- The fixed part of a desk's writing surface, behind the front rail. Depths are from that rail's back edge, heights from the writing level.
- Room: 724 mm between the side rails, 376 mm back to the rear rail.
- The front rail is 24 thick, its top at the writing level.
- The side rails have grooves 9.2 high and 10 deep, centred 12 below the writing level.
- Drawers and two support bars slide underneath. Their tops lie 24.8 mm or more below the writing level.
- Loads: 250 N down at the middle. When the lid is leaned on, each bar's tail pushes up with 212 N, 96 back and 11 from the side rail. A fully open drawer with 100 N down on its handle pushes up with about 390 N, 33 back.
- The bars' tilt sets how level the lid lies, so they should find the underside early.
- Rooms go from dry to damp over the year.
- Quantity: 120 a year.

Two things can go wrong here: a shelf that sags onto the drawers, and one that splits as it shrinks. I use edge-glued teak with the grain running from side to side, varnished.

It is the full 24 mm thick, so its underside continues the front rail's and the bars' tails meet it after 0.8 mm. Under 250 N at mid-span the stress is 45,250 Nmm / 35,800 mm³ = 1.3 MPa. With a modulus of 10,000 MPa it bends about 0.5 mm, within the 0.8 mm of headroom as built.

The depth is 373 mm, which leaves 3 mm at the back. At 0.7% the board moves 2.6 mm. Only the front edge is glued, so all that movement goes backward.

Each end has a tongue 9 mm thick that lies dry in the side rail's groove, with 0.5 mm to spare at its end. Tongues and glued front edge take the loads from above and below.

The model, in CadQuery:

```python
"""Writing shelf. Glued to the front rail only; its underside holds down the drawers and the support bars' tails.

y runs back from 60 in front of the front rail's back edge; z runs up from 12 below the writing level.
"""

import cadquery as cq

WIDTH, DEPTH, POST = 796, 472, 36
FLAT_T = 24
FLAT_D = 60
SPAN = WIDTH - 2 * POST
PLAY = 0.5
TENON = 9
GROOVE = 10
TONGUE, SWELL = GROOVE - PLAY, 1.5  # twice SWELL is left free behind the shelf, for its movement across the grain

shelf_depth = DEPTH - POST - 2 * SWELL - FLAT_D

front = cq.Workplane("XY", origin=(0, FLAT_D, 0))
panel = front.box(SPAN - PLAY, shelf_depth, FLAT_T, centered=(True, False, True))
tongues = front.box(SPAN + 2 * TONGUE, shelf_depth, TENON, centered=(True, False, True))

result = panel.union(tongues)
```
